Design the top plate of a hanging post on a glass manipulator. The post, an 80 mm square tube, is welded centrally under it. The plate bolts up against a flat brake disc, which has four M12 nuts on a 150 mm circle, in line with the post's faces. A 50 mm pilot stands 5 mm out of the disc at its centre, and an 8 mm dowel, 53 mm from the middle both ways, fixes the angle. Post and load weigh 1.5 kN. When a joint runs into its stop with a full load, the post bends the plate with an estimated 1.5 kN m. The disc is 380 mm across. Paint suits the surroundings; 150 are made a year.

The stop load governs. With 1.5 kN m across a 150 mm bolt circle, one bolt pulls 10 kN, and the weight adds 0.4. That bolt lies 35 mm outside the post's face, so the plate bends there with 365 N m. A round plate of 185 mm is 167 mm wide along that line, and at 12 mm thick it bears about 90 MPa, which suits S235.

The plate is laser-cut. The 185 mm diameter leaves nearly 11 mm of metal outside the four 13.5 mm bolt holes. The bolts' heads stay 26 mm clear of the post, so a key and the weld both have room.

Welding shifts the centre, so the 50 mm bore is finished afterwards, with a 0.5 mm chamfer to find the pilot. The dowel hole is then reamed together with the disc, and the two remain a pair.

The model, in CadQuery:

```python
"""Post flange."""

import cadquery as cq

CLEAR = {4: 4.5, 5: 5.5, 6: 6.6, 8: 9, 10: 11, 12: 13.5, 16: 17.5, 20: 21}
EDGE = 0.5
SWIVEL_PILOT = (50, 15)
POST_FLANGE_D, POST_FLANGE_T, POST_PCD, POST_BOLTS = 185, 12, 150, 4
POST_DOWEL, POST_DOWEL_AT = (8, 20), (53, 53)

flange = (
    cq.Workplane("XY")
    .circle(POST_FLANGE_D / 2)
    .circle(SWIVEL_PILOT[0] / 2)
    .extrude(POST_FLANGE_T)
    .edges(cq.selectors.RadiusNthSelector(0))
    .chamfer(EDGE)
)

flange = (
    flange.cut(
        cq.Workplane("XY")
        .polarArray(POST_PCD / 2, 0, 360, POST_BOLTS)
        .circle(CLEAR[12] / 2)
        .extrude(POST_FLANGE_T)
    )
    .cut(
        cq.Workplane("XY")
        .moveTo(*POST_DOWEL_AT)
        .circle(POST_DOWEL[0] / 2)
        .extrude(POST_FLANGE_T)
    )
)

result = flange
```
